- Carries one motor of a quadcopter, front left; turned half round, it also serves rear right. 240 a year.
- Datum: body's middle, nose toward −y, z = 0 at the body rails' underside.
- Root: a hinge flange with its face at x = 88. M3 screws at (y, z) = (−141, 6.5), (−116, 6.5), (−137, 32), (−117, 32). Its spigot, 32.4 × 18.4 mm with 6.2 mm corners and 2.5 long, is centred on (−131, 19).
- Propeller: 533 mm, middle at (302.5, −304.5, −1.5), axis leaning 2° inward. The arm passes above it.
- Motor mount: a 60 mm cup on that axis; its flange meets the arm 35.5 mm above the propeller's middle.
- A removable cover closes the motor housing from above, with two M3 screws from below at 33.2 mm radius.
- A lamp shines outward through a 28 × 4.6 mm opening.
- Four leads and cooling air run inside.
- Load: 55 N upward, motor heat, rain.

The arm has to rise over the propeller, hold the motor and pass wires and air. One hollow casting does all three. Its duct bends and can't be drawn off a solid core, so it is investment-cast in A356 round a soluble one; aluminium also bears the motor's heat.

From the root the ridge climbs to 91 mm, then falls toward an egg-shaped pod, open on top for its cover. The section has eight blended corners and a 1.4 mm wall.

At the root, thrust gives 55 N × 214.5 mm = 11.8 N·m of bending. Even if the 24 mm top facet alone took the compression, the stress would be 11,800 / 35.6 / (24 × 1.4) = 10 MPa. Stiffness, not strength, sets the wall.

The root has a 3 mm end wall with bosses for M3 threads 8 mm deep. Its milled bore fits the spigot with 0.03 mm a side, so the spigot takes the 9.5 N·m of twist (55 N × 173.5 mm). The pod floor has a 60.2 mm opening, two screw holes and a drain.

CAD program (build123d, mm):

```python
"""Arm A."""

import math
from functools import cache
from build123d import *

ROTOR_X, ROTOR_Y = 605 / 2, 609 / 2
CANT = 2  # each rotor's thrust leans toward the middle
PITCH = {2: 0.4, 3: 0.5, 4: 0.7, 5: 0.8, 6: 0.75, 8: 1}  # M6 and M8 are fine threads
CLEAR = {2: 2.4, 3: 3.4, 4: 4.5}
RAIL_IN, RAIL_T, RAIL_H = 74, 11, 38
RAIL_OUT = RAIL_IN + RAIL_T
BEAM_CREASE = 20
DUCT, DUCT_SIZE = (-131, 19), (30, 16, 5)  # wires and cooling air pass here into the arm
FLANGE_T = 3
SPIGOT_WALL = 1.2
SPIGOT_PLAY = 0.03
BOND = 0.1
ROOT_SCREWS, ROOT_THREAD = [(-141, 6.5), (-116, 6.5), (-137, 32), (-117, 32)], 8  # the lower two take the arm's bending: 190 N each at full thrust
ROOT_X = RAIL_OUT + FLANGE_T
ARM_WALL = 1.4
ROOT_WALL, ROOT_BOSS = 3, (7, 11)  # the root's end wall, and its screw bosses across and long
ARM_EDGE = 2.2  # blend at each crease
ARM_ROWS = [
    (ROOT_X, -133, 0, 1, BEAM_CREASE, 34, RAIL_H, 26, 13, 12),
    (101, -133, 0, 1, 21, 42, 46, 26, 15, 12),
    (115, -133, 0, 8, 29, 53, 57, 25, 15, 11),
    (138, -133, 2, 29, 46, 71, 75, 24, 14, 10),
    (157, -136, 16, 43, 52, 84, 88, 23, 11, 8),
    (175, -145, 34, 48, 54, 86, 91, 22, 7, 6),
    (194, -162, 45, 47, 53, 82, 88, 21, 5, 5),
    (231, -201, 47, 44, 49, 75, 84, 19, 4, 5),
    (259, -232, 50, 41, 46, 69, 80, 18, 3, 5),
    (274, -254, 57, 39, 44, 65, 78, 20, 2, 6),
    (284, -273, 60, 39, 44, 61, 72, 23, 2, 8),
    (292, -287, 60, 39, 44, 58, 67, 23, 2, 8),
]
ARM_STATIONS = 27
POD_SEAT = 34  # the pod's underside; heights in pod and motor count from here
POD_HEADING = 60
POD_CREASE, POD_TOP = 22, 41
POD_ROWS = [(0, 37.5, 38, 37.5), (POD_CREASE, 43, 66, 39), (POD_TOP - 2, 39.5, 56, 35.5), (POD_TOP - 0.6, 38.7, 55, 34.7), (POD_TOP, 37.2, 53.5, 33.2)]
CAP_SEAM = -30
LAMP_Z = 15
LAMP_SLOT = (28, 4.6)
LAMP_SEAT = 34
POD_HOLE_R, CAP_SCREW_AT, DRAIN_AT = 33.2, (115, -115), 180  # through mount and pod floor
CUP_D = 60
PROP_SEAT = -33
PROP_HUB = 5
PROP_Z = PROP_SEAT - PROP_HUB / 2
HIGH = (Align.CENTER, Align.CENTER, Align.MAX)


def polar(radius, angle, centre=(0, 0)):
    return centre[0] + radius * math.cos(math.radians(angle)), centre[1] + radius * math.sin(math.radians(angle))


def inset(points, wall, slopes=(0, 0), flare=0):
    """A counter-clockwise outline moved in by wall. The skin that it belongs to climbs by slopes, below and above, and widens by flare."""
    lines = []
    for a, b in zip(points, points[1:] + points[:1]):
        inward = Vector(a[1] - b[1], b[0] - a[0]).normalized()
        lines.append((inward, inward.dot(Vector(a)) + wall * math.hypot(1, abs(inward.Y) * slopes[inward.Y < 0] + abs(inward.X) * flare)))
    return [((c * n.Y - d * m.Y) / m.cross(n).Z, (d * m.X - c * n.X) / m.cross(n).Z) for (m, c), (n, d) in zip(lines[-1:] + lines, lines)]


def blended(plane, points, blend):
    """An outline on plane whose corners are blended over that length."""
    corners = [plane.from_local_coords(p) for p in points]
    toward = lambda p, q: p + (q - p) * (blend / math.hypot((q - p).length, 2.2 * blend))
    edges = []
    for before, here, after in zip(corners[-1:] + corners, corners, corners[1:] + corners[:1]):
        edges += [Edge.make_bezier(toward(here, before), here, toward(here, after)), Edge.make_line(toward(here, after), toward(after, here))]
    return Wire(edges)


def even(rows, count, lead):
    """Rows at even steps of their first lead columns, on curves that pass through the given ones and never overshoot."""
    steps = [math.dist(a[:lead], b[:lead]) for a, b in zip(rows, rows[1:])]
    rates = [[(v - u) / h for u, v in zip(a, b)] for a, b, h in zip(rows, rows[1:], steps)]
    slopes = [rates[0], *([2 * p * q / (p + q) if p * q > 0 else 0 for p, q in zip(a, b)] for a, b in zip(rates, rates[1:])), rates[-1]]
    out = []
    for i in range(count):
        s, k = i * sum(steps) / (count - 1), 0
        while k < len(steps) - 1 and s > steps[k]:
            s, k = s - steps[k], k + 1
        t, h = s / steps[k], steps[k]
        out.append([(1 + 2 * t) * (1 - t) ** 2 * a + t * (1 - t) ** 2 * h * p + t * t * (3 - 2 * t) * b + t * t * (t - 1) * h * q
                    for a, b, p, q in zip(rows[k], rows[k + 1], slopes[k], slopes[k + 1])])
    return out


def arm_section(row):
    """The arm's eight corners, seen from the tip: across (toward the body's middle) and up."""
    keel, lower, upper, ridge, half, brow, chin = row[3:]
    return [(chin - half, keel), (half - 6, keel), (half, keel + 7), (half - 1, ridge - 8), (half - 7, ridge), (brow + 8 - half, ridge), (brow - half, upper), (-half, lower)]


def arm_plane(row):
    x, y, heading = row[:3]
    return Plane((x, y, 0), x_dir=(*polar(1, 90 - heading), 0), z_dir=(*polar(1, -heading), 0))


@cache
def arm_skin(wall=0.0):
    rows = even(ARM_ROWS, ARM_STATIONS, 2)
    near = [(rows[max(k - 1, 0)], rows[min(k + 1, len(rows) - 1)]) for k in range(len(rows))]
    climb = lambda column: [(b[column] - a[column]) / math.dist(a[:2], b[:2]) for a, b in near]
    wires = [blended(arm_plane(r), inset(arm_section(r), wall, slopes), ARM_EDGE) for r, slopes in zip(rows, zip(climb(3), climb(6)))]
    return Solid.make_loft(wires)


def egg(z, out, back, half):
    points = [((out if math.cos(t) > 0 else back) * math.cos(t), half * math.sin(t), z) for t in (math.pi + k * math.pi / 12 for k in range(24))]
    return Wire([Edge.make_spline([Vector(p) for p in points], periodic=True, parameters=list(range(25)))])


@cache
def pod_skin():
    return Solid.make_loft([egg(*row) for row in POD_ROWS], ruled=True)


def pod_room(wall):
    (_, *low), (_, *wide), (_, *high) = POD_ROWS[:3]
    floor = [a + (b - a) * wall / POD_CREASE for a, b in zip(low, wide)]
    return Solid.make_loft([egg(z, out - wall, back - 1.6 * wall, half - wall) for z, (out, back, half) in ((wall, floor), (POD_CREASE, wide), (POD_TOP - wall, high))], ruled=True)


def duct_outline(x, grow=0.0):
    """The way for wires and air from the rail into the arm, on the plane at x."""
    with BuildSketch(Plane.YZ.offset(x)) as outline:
        with Locations(DUCT):
            RectangleRounded(DUCT_SIZE[0] + 2 * grow, DUCT_SIZE[1] + 2 * grow, DUCT_SIZE[2] + grow)
    return outline.sketch


def facing(point, way):
    """The place of a hole or screw: its z points out of the work."""
    return Location(Plane(point, z_dir=way))


def bore(places, d, depth):
    with Locations(*places):
        Cylinder(d / 2, depth, align=HIGH, mode=Mode.SUBTRACT)


def tap(places, d, depth):
    """A blind thread at its major diameter, over the tap drill's run-out."""
    bore(places, d, depth)
    bore(places, d - PITCH[d], depth + 3 * PITCH[d])


def block(xs, ys, zs, mode=Mode.ADD):
    with Locations((sum(xs) / 2, sum(ys) / 2, sum(zs) / 2)):
        Box(abs(xs[1] - xs[0]), abs(ys[1] - ys[0]), abs(zs[1] - zs[0]), mode=mode)


UP = (0, 0, 1)
OUT = (1, 0, 0)
IN = (-1, 0, 0)
MOTOR = Pos(ROTOR_X, -ROTOR_Y, POD_SEAT + PROP_Z) * Rot(0, 0, -45) * Rot(0, -CANT, 0) * Pos(0, 0, -PROP_Z) * Rot(0, 0, 45 - POD_HEADING)


def pod_holes(z, angles=(*CAP_SCREW_AT, DRAIN_AT), way=UP):
    """The cap's two screws, and the drain for what rain gets past its seam."""
    return [facing((*polar(POD_HOLE_R, angle), z), way) for angle in angles]


def lamp_slot(x, play=0.0):
    with BuildSketch(Plane.YZ.offset(x)) as slot:
        with Locations((0, LAMP_Z)):
            SlotOverall(LAMP_SLOT[0] - 2 * play, LAMP_SLOT[1] - 2 * play)
    return slot.sketch


@cache
def arm_body():
    """Arm and pod of the front left and rear right corners as one solid, about the airframe's datum."""
    with BuildPart() as body:
        add(arm_skin(), clean=False)
        add(MOTOR * pod_skin(), clean=False)
    return body.part


ROOT_HOLES = [facing((ROOT_X, y, z), IN) for y, z in ROOT_SCREWS]
ROOT_BORE = SPIGOT_WALL + SPIGOT_PLAY  # wider than the duct, all round


@cache
def arm_room():
    """The duct and the pod's hollow, which is open where the cap sits."""
    with BuildPart() as pod:
        add(pod_room(ARM_WALL))
        block((CAP_SEAM, 60), (-60, 60), (POD_CREASE, 60))
    with BuildPart() as room:
        add(arm_skin(ARM_WALL), clean=False)
        with Locations((ROOT_X, ARM_ROWS[0][1], RAIL_H / 2)):  # the end wall
            Box(2 * ROOT_WALL, 80, 80, mode=Mode.SUBTRACT)
        with BuildSketch(Plane.YZ.offset(ROOT_X)):  # the bosses, each webbed to the skin
            for y, z in ROOT_SCREWS:
                SlotArc(Edge.make_line((y, z), (y, z + math.copysign(20, z - DUCT[1]))), ROOT_BOSS[0])
        extrude(amount=ROOT_BOSS[1], clean=False, mode=Mode.SUBTRACT)
        add(MOTOR * pod.part, clean=False)
    return room.part


@cache
def make_arm_a():
    with BuildPart() as pod_openings:
        Cylinder(CUP_D / 2 + BOND, 3 * ARM_WALL)  # takes the motor mount
        extrude(lamp_slot(LAMP_SEAT), amount=12)
        with Locations(*pod_holes(0)):
            Cylinder(CLEAR[3] / 2, 3 * ARM_WALL)
    with BuildPart() as arm:
        add(arm_body(), clean=False)
        add(arm_room(), clean=False, mode=Mode.SUBTRACT)
        add(MOTOR * pod_openings.part, clean=False, mode=Mode.SUBTRACT)
        extrude(duct_outline(ROOT_X, ROOT_BORE), amount=ROOT_BOSS[1], dir=OUT, clean=False, mode=Mode.SUBTRACT)  # takes the flange's spigot
        tap(ROOT_HOLES, 3, ROOT_THREAD)
    return arm.part


result = make_arm_a()
```
